- One half of the smooth white cover round a robot's upper arm. It carries no arm load, only knocks and a 40 N push.
- Datum: shoulder roll axis along y, z up the arm; this half fills y < 0. The arm's outer side is −x.
- The other half meets it at y = 0.
- The inner frame offers seats at y −30, for 2.9 mm tapping screws, at x ±9.5, z −95 and −143.
- A servo case inside reaches x −35.25, y ±14.25, from z −178 to −144.
- Round that case the inner frame reaches x −32, y ±18.75, from z −184.5 to −149.5, with screw heads on it out to y −21.25.
- At the top, the frame and a second servo pass through the shell, within x ±21.25 and y ±24.
- Leads run down inside, at x −16 to −28; those for the elbow and beyond cross to x 24.5 between z −100 and −112, above the servo case.
- Below, from z −195.5, a turning cuff begins, 36 half wide and 40 deep; the outlines should match.
- Above, cheeks end 31 from the roll axis, outside y −33; their bosses, 16.2 in radius, come in to y −26.
- The torso leaves 56 on the +x side.
- Dry rooms, 40 a year.

Forty curved shells a year would not pay for a mould, so this is a nylon powder print, painted white. The wall is 3 mm, since it carries only knocks and pushes. The collar at the top has 2.5 mm, and the front panel, which is solid and stands 4 mm proud, has 7 mm at its middle. Beside and below the servo case the wall is thinned to 1.2 mm, to clear the frame. That is its weak spot, so the first print is to be pushed there with 40 N.

The servo decides the outer side. Its case reaches 35.25 mm from the axis, and the skin there lies at about 33.7 to 35.7 mm, which leaves no room for a wall. The shell is therefore cut open round the case, with 0.75 mm to spare at the side and 1.5 mm at the top and bottom. Making the arm thicker instead would spoil the match with the cuff.

The lower edge ends at z −194.5 with the cuff's outline, so a 1 mm seam shows. The front panel stops at z −33, 2 mm clear of the cheek. Inside the cheeks a narrower collar goes on up to z −20 and covers the leads.

Four posts, 9 mm in diameter, reach the frame's seats, with the screw heads sunk in 6 mm wells.

The model, in CadQuery:

```python
"""Arm shell B."""

import math
import cadquery as cq

CLEAR = {2: 2.4, 2.2: 2.6, 2.5: 2.9, 2.9: 3.3, 3: 3.4, 4: 4.5, 4.2: 4.7, 5: 5.5}
UPPER_ARM = ((-194.5, 36, -40, 40, 0, 2.5, 2.5), (-170, 35.5, -41.5, 41.5, 0, 2.8, 2.8), (-140, 33.5, -42.5, 42.5, 0, 3.3, 3.3),
             (-110, 32, -41.5, 41.5, 0, 3.9, 3.9), (-85, 32, -40, 40, 0, 4.4, 4.4), (-33, 32, -40, 40, 0, 5, 5))
ARM_WALL, ARM_PANEL = 3, (29, 44, -85)  # half width, depth, lower edge
ARM_SCREWS, CORE_Y = (9.5, (-95, -143)), 30
UPPER_TWIST_Z = -184.5
SIDES = (1, -1)


def eased(rows, count):
    """So many rows at even steps, on curves that pass through the given ones and never overshoot them."""
    steps = [math.hypot(b[0] - a[0], max(abs(v - u) for u, v in zip(a[1:4], b[1:4]))) for a, b in zip(rows, rows[1:])]
    rates = [[(v - u) / h for u, v in zip(a, b)] for a, b, h in zip(rows, rows[1:], steps)]
    slopes = [rates[0], *([2 * p * q / (p + q) if p * q > 0 else 0 for p, q in zip(a, b)] for a, b in zip(rates, rates[1:])), rates[-1]]
    run, out = [0], []
    for step in steps:
        run.append(run[-1] + step)
    for i in range(count):
        s = run[-1] * i / (count - 1)
        k = min(sum(r <= s for r in run) - 1, len(steps) - 1)
        t, h = (s - run[k]) / steps[k], steps[k]
        out.append(tuple((1 + 2 * t) * (1 - t) ** 2 * a + t * (1 - t) ** 2 * h * p + t * t * (3 - 2 * t) * b + t * t * (t - 1) * h * q
                         for a, b, p, q in zip(rows[k], rows[k + 1], slopes[k], slopes[k + 1])))
    return out


def row_at(table, z):
    """The row at a height; beyond the ends, the end row."""
    k = min(max(sum(row[0] < z for row in table), 1), len(table) - 1)
    t = min(max((z - table[k - 1][0]) / (table[k][0] - table[k - 1][0]), 0), 1)
    return (z, *(a + (b - a) * t for a, b in zip(table[k - 1][1:], table[k][1:])))


def inset(rows, wall, lid=False):
    """The rows of the room behind a wall. It runs 1 past the open ends; with lid, the top is closed."""
    low, high = rows[0][0] - 1, rows[-1][0] + (-wall if lid else 1)
    table, out = eased(rows, 300), []
    for row in eased(rows, 60):
        z = low + (row[0] - rows[0][0]) * (high - low) / (rows[-1][0] - rows[0][0])
        near = [(row_at(table, z + wall * math.sin(a)), wall * math.cos(a)) for a in (math.radians(k) for k in range(-88, 89, 4))]
        out.append((z, min(r[1] - w for r, w in near), max(r[2] + w for r, w in near), min(r[3] - w for r, w in near), *row_at(table, z)[4:]))
    return tuple(out)


def rim_point(row, angle):
    """The point of a row's outline at an angle from straight ahead, toward +x."""
    z, half, front, back, widest, full_front, full_back = row
    s, c = math.sin(angle), math.cos(angle)
    depth, full = (widest - front, full_front) if c > 0 else (back - widest, full_back)
    reach = (abs(s) ** full + abs(c) ** full) ** (-1 / full)
    return cq.Vector(half * s * reach, widest - depth * c * reach, z)


def lofted(outlines):
    """A smooth solid through closed outlines of equally many points."""
    knots = list(range(len(outlines[0]) + 1))
    wires = [cq.Wire.assembleEdges([cq.Edge.makeSpline(points, periodic=True, parameters=knots)]) for points in outlines]
    return cq.Workplane(obj=cq.Solid.makeLoft(wires))


def body(rows, wall=0, lid=False, count=22, around=28):
    """The solid through rows (z, half width, front y, back y, widest y, fullness in front, fullness behind), or the room behind its wall."""
    angles = [math.pi + 2 * math.pi * k / around for k in range(around)]
    return lofted([[rim_point(row, a) for a in angles] for row in eased(inset(rows, wall, lid) if wall else rows, count)])


def slab(x, y, z):
    """The box between two values on each axis."""
    (x0, x1), (y0, y1), (z0, z1) = sorted(x), sorted(y), sorted(z)
    return cq.Workplane(origin=(x0, y0, z0)).box(x1 - x0, y1 - y0, z1 - z0, centered=False)


def rods(places, d, top, bottom):
    """A cylinder at each place (x, z), between two heights over the seats of the screw heads."""
    return (
        cq.Workplane("XZ", origin=(0, -CORE_Y - 8, 0))
        .workplane(offset=bottom)
        .pushPoints(places)
        .circle(d / 2)
        .extrude(top - bottom)
    )


arm_screws = [(s * ARM_SCREWS[0], z) for s in SIDES for z in ARM_SCREWS[1]]


def make_arm_shell_a():
    """The front of the left upper arm and the back of the right one."""
    half, deep, low = ARM_PANEL
    top, side = UPPER_ARM[-1][0], UPPER_ARM[-1][1]
    room = body(UPPER_ARM, ARM_WALL, True, 10, 40).cut(rods(arm_screws, 9, 20, -8))
    panel = (
        slab((-half, half), (-deep, 0), (low, top)).edges("|Z").fillet(5)
        .intersect(
            cq.Workplane("YZ")
            .polyline([(0, top), (-deep, top), (-deep, low + 4), (4 - deep, low), (0, low)])
            .close()
            .extrude(40, both=True)
        )
    )
    twist_pocket = (
        slab((20, 34), (-22, 22), (UPPER_TWIST_Z - 0.5, UPPER_TWIST_Z + 36)).edges("|Z").fillet(1)
        .intersect(body(UPPER_ARM, 1.2, True, 10, 40))
    )
    return (
        body(UPPER_ARM, 0, False, 10, 40)
        .union(panel)
        .union(slab((-24.5, side - 1), (-28, 28), (top - 1, -20)).edges("|Z").fillet(6))
        .intersect(slab((-50, 50), (-60, -0.2), (-200, 0)))
        .cut(room)
        .cut(slab((-21.8, 28.5), (-25.5, 25.5), (top - 6, 0)).edges("|Z").fillet(2))
        .cut(slab((20, 50), (-15, 15), (UPPER_TWIST_Z + 5, UPPER_TWIST_Z + 42)).edges("|X").fillet(1))
        .cut(twist_pocket)
        .cut(rods(arm_screws, CLEAR[2.9], 0.5, -8.5))
        .cut(rods(arm_screws, 6, 30, 0))
    )


def make_arm_shell_b():
    return make_arm_shell_a().mirror("YZ")


result = make_arm_shell_b()
```
